A user in wet gloves frees the drive of a laboratory pump by pinching two of these finger pieces together with one hand, over 3.5 mm and with up to 16 N. One stands on a sliding steel neck, 8 mm wide in the direction of the pinch, and the other on the fixed top of the pusher; each support offers two upright M3 screws, 7 mm apart across the pinch and standing 5.5 mm proud, and the two pairs are 41.5 mm apart before the pinch. Nothing may reach past the pusher's front face, 14.5 mm ahead of the screws' midpoint, because the syringe plungers rest there. The pieces are wiped with 70% ethanol, and 2,000 a year are needed.

Both places offer the same screws, so one shape serves twice, turned round so that its finger side faces outward.

Each tab is 20 mm long, 15 mm high and 12 mm thick, enough for a gloved fingertip. It ends 4.5 mm short of the plungers' plane. The holes lie 1.5 mm off the middle, towards the finger side. The outer sides are then 41.5 + 2 × 4.5 = 50.5 mm apart, and 26.5 mm stays open between the tabs for the stroke.

The finger side is hollowed by 0.8 mm, so a wet glove settles in the middle and does not slide off the top. The edges are rounded to about 1 mm to spare the glove.

I mill the tabs from 6061 aluminium, which stands the wiping bare, and tumble them. The M3 threads are blind and 7 mm deep, so the 5.5 mm of screw cannot bottom and no hole shows on top.

CAD program (build123d, mm):

```python
"""Release tab."""

from math import radians, tan
from build123d import *

TAB_L, TAB_W, TAB_H, TAB_HOLLOW, TAB_R = 20, 12, 15, 0.8, 1
PAIR, TAB_HOLE_Y = (-3.5, 3.5), -1.5  # the two screws along x, and their y from the tab's middle; the finger side faces -y
TAPPED = {3: (7, 9), 4: (10, 12.5), 6: (10, 13)}  # blind holes: depth of thread and of tap drill
TAP_DRILL = {2.5: 2.05, 3: 2.5, 4: 3.3, 6: 5}
UP = (0, 0, 1)
DOWN = (0, 0, -1)


def at(x, y, z, way=UP):
    """A place whose z axis points the given way."""
    return Plane((x, y, z), z_dir=way).location


def rounded(corners):
    """A polygon; a third number rounds that corner."""
    with BuildSketch() as shape:
        Polygon(*[c[:2] for c in corners], align=None)
        for x, y, r in (c for c in corners if len(c) == 3):
            fillet(shape.vertices().sort_by_distance((x, y, 0))[0], r)
    return shape.sketch


def turned(profile):
    """A round body from its (radius, z) corners."""
    with BuildPart() as body:
        with BuildSketch(Plane.XZ):
            add(rounded(profile))
        revolve(axis=Axis.Z)
    return body.part


def blind_hole(d, drill, depth, drilled):
    """A hole that is tapped or reamed to d, with the drill's point below."""
    return turned([(0, 0), (0, -drilled - drill / 2 / tan(radians(70))), (drill / 2, -drilled), (drill / 2, -depth), (d / 2, -depth), (d / 2, 0)])


def tapped(d):
    return blind_hole(d, TAP_DRILL[d], *TAPPED[d])


def tab_outline():
    half = TAB_W / 2
    with BuildSketch() as outline:
        with BuildLine():
            Polyline((-half, 0), (half, 0), (half, TAB_H), (-half, TAB_H))
            ThreePointArc((-half, TAB_H), (TAB_HOLLOW - half, TAB_H / 2), (-half, 0))  # hollow for the finger
        make_face()
        fillet(outline.vertices(), TAB_R + 0.2)
    return outline.sketch


with BuildPart() as tab:
    with BuildSketch(Plane.YZ):
        add(tab_outline())
    extrude(amount=TAB_L / 2, both=True)
    fillet(tab.faces().filter_by(Axis.X).edges(), TAB_R)
    with Locations(*[at(x, TAB_HOLE_Y, 0, DOWN) for x in PAIR]):
        add(tapped(3), mode=Mode.SUBTRACT)

result = tab.part
```
